A thumb button at the front of a telescopic handle has to lift a spring-loaded catch deep inside the tube. Distances are from the button end at rest.
- Guides: 8.2 bores at the front and round the catch.
- Catch: a 12 mm upright pin, its centre at 470, with an 8.2 cross hole centred 2.9 below the rod's axis. It must rise 2.8 and never come off the rod.
- Travel: 11, ended by a floor at 488.
- Return spring: its fixed seat is at 430, fitted length 28, pushing toward the button.
- Rest stop: a fixed face at 87, looking rearward.
- A rubber cap for an 8 mm rod goes on the front.
- Thumb force about 25 N; greased yearly; 600 a year.

The rod itself can be the wedge. It is 8 mm ground bar of 420 stainless, which needs turning only at its ends and grooves. Behind the full diameter a cone drops to 2.4 mm over 10 mm of length, 15.6 degrees a side. Pushing it in raises the catch by half the difference, (8 - 2.4)/2 = 2.8 mm. The cone is hardened to 50 HRC, because the catch's edge rides on it.

A thin tip runs on to 477, 1 mm past the catch's far side, so the catch stays threaded on the rod at rest. Eleven more millimetres bring the tip to the floor, which is the stop.

Two 6 mm grooves take E-clips. The one at 87 meets the fixed face and holds the rod in. The one at 401.3 carries the spring. A 1 mm chamfer at the front leads the cap on.

The model, in build123d:

```python
"""Push rod. Origin: the end that the thumb presses."""

from build123d import *

TEE_SCREW_Y = -878
GUIDE_REAR_Y = -500
PLUG_L, HOUSING_SPIGOT, HOUSING_L = 30, 20, 40
CATCH_D = 12
PUSH_D = 8
PUSH_TIP = 2.4
PUSH_CONE = 10
PUSH_SPRING_L = 28
BUTTON_Y = -950
E_CLIP_GROOVE, E_CLIP_SLOT, E_CLIP_T = 6, 0.75, 0.7  # DIN 6799, 6
CATCH_Y = GUIDE_REAR_Y + HOUSING_L / 2
PUSH_L = CATCH_Y + CATCH_D / 2 + 1 - BUTTON_Y
E_CLIP_Y = (TEE_SCREW_Y + PLUG_L / 2, GUIDE_REAR_Y - HOUSING_SPIGOT - PUSH_SPRING_L - E_CLIP_T)


def half_section(*points):
    """The (radius, z) outline of a turned piece."""
    with BuildSketch(Plane.XZ) as outline:
        Polygon(*points, align=None)
    return outline.sketch


def ring_section(d, bore, plane=Plane.XY):
    with BuildSketch(plane) as outline:
        Circle(d / 2)
        Circle(bore / 2, mode=Mode.SUBTRACT)
    return outline.sketch


r, tip, cone = PUSH_D / 2, PUSH_TIP / 2, CATCH_Y - CATCH_D / 2 - 0.5 - BUTTON_Y
with BuildPart() as rod:
    revolve(half_section((0, 0), (r - 1, 0), (r, 1), (r, cone - PUSH_CONE), (tip, cone), (tip, PUSH_L), (0, PUSH_L)), Axis.Z)
    for y in E_CLIP_Y:
        extrude(ring_section(PUSH_D, E_CLIP_GROOVE, Plane.XY.offset(y - BUTTON_Y)), E_CLIP_SLOT, mode=Mode.SUBTRACT)

result = rod.part
```
